- Clamps the outer ring of a motor's rear ball bearing in its end plate, against thrust of up to 107 N in both directions.
- Datum: the bearing's free face, z = 0, counted toward the plate.
- Bearing: 17 × 23 × 4 mm. Its inner ring turns at 3,000 rpm and must stay free.
- End plate: a boss threaded M27 × 0.5 begins at z = 0.2; the plate's flat face is at z = 3.5.
- Motor rotor with magnets: its end is at z = −1.
- Motor winding round the boss: 32 mm inside diameter.
- It is tightened with a spanner, on thread lock, before the motor is closed.
- Dry, up to motor temperature.
- 6,000 a year.

There is 1 mm between bearing and rotor, and 2.5 mm round the boss, so the nut is a thin threaded cap with a hole. I turn it from 303 tube. That steel cuts cleanly at fine pitch, and as an austenitic grade it is hardly drawn by the magnets beside it.

The lip is 0.5 mm thick and leaves 0.5 mm to the rotor. Its 21 mm bore overlaps the outer ring by 1 mm and stays clear of the inner one.

The thread runs from z = 0.8 to 2.5, which leaves 1 mm to the plate. At the lip it ends in a groove, 0.8 mm wide and 27.3 mm in diameter. Without the groove, a turned thread stays incomplete there, and can jam on the boss, which reaches to 0.2 mm from the lip, before the nut lands on the bearing. With it, 1.7 mm of thread engages: 107 N over π × 27 × 1.7 × 0.5 mm² is 1.5 MPa.

The lip is the weak place. It meets the ring's edge 2.35 mm inside the groove, so 107 N bends it at 6 × 107 × 2.35 / (π × 27.3 × 0.5²) = 70 MPa. 303 yields at about 200 MPa, which a hand on a spanner soon exceeds. The nut is therefore tightened to 1 N m and no more: with friction of 0.15 that clamps the ring with about 240 N, and bends the lip at 160 MPa.

The outside is 30.6 mm, 0.7 mm clear of the winding. Two flats 29 mm apart take a thin spanner and still leave 1 mm outside the thread, and 0.85 mm outside the groove.

The part in CadQuery (millimetres):

```python
"""Bearing nut. Screws onto the end plate's boss; z = 0 is the lip's face, which bears on the rear bearing's outer ring."""

import cadquery as cq

REAR_BEARING = (8.5, 11.5, 4)
BOSS_R = 13.5
NUT_R = 15.3
NUT_FLATS = 29
NUT_LIP = 0.5
NUT_DEPTH = 2.5
GROOVE_R, GROOVE_W = 13.65, 0.8  # the thread's run-out at the lip

bore = REAR_BEARING[1] - 1

result = (
    cq.Workplane("XZ")
    .polyline([
        (bore, -NUT_LIP), (NUT_R - 0.3, -NUT_LIP), (NUT_R, 0.3 - NUT_LIP), (NUT_R, NUT_DEPTH), (BOSS_R, NUT_DEPTH),
        (BOSS_R, GROOVE_W), (GROOVE_R, GROOVE_W), (GROOVE_R, 0), (bore, 0),
    ])
    .close()
    .revolve(360, (0, 0), (0, 1))
    .intersect(cq.Workplane("XY").box(NUT_FLATS, 3 * NUT_R, 3 * NUT_DEPTH))
)
```
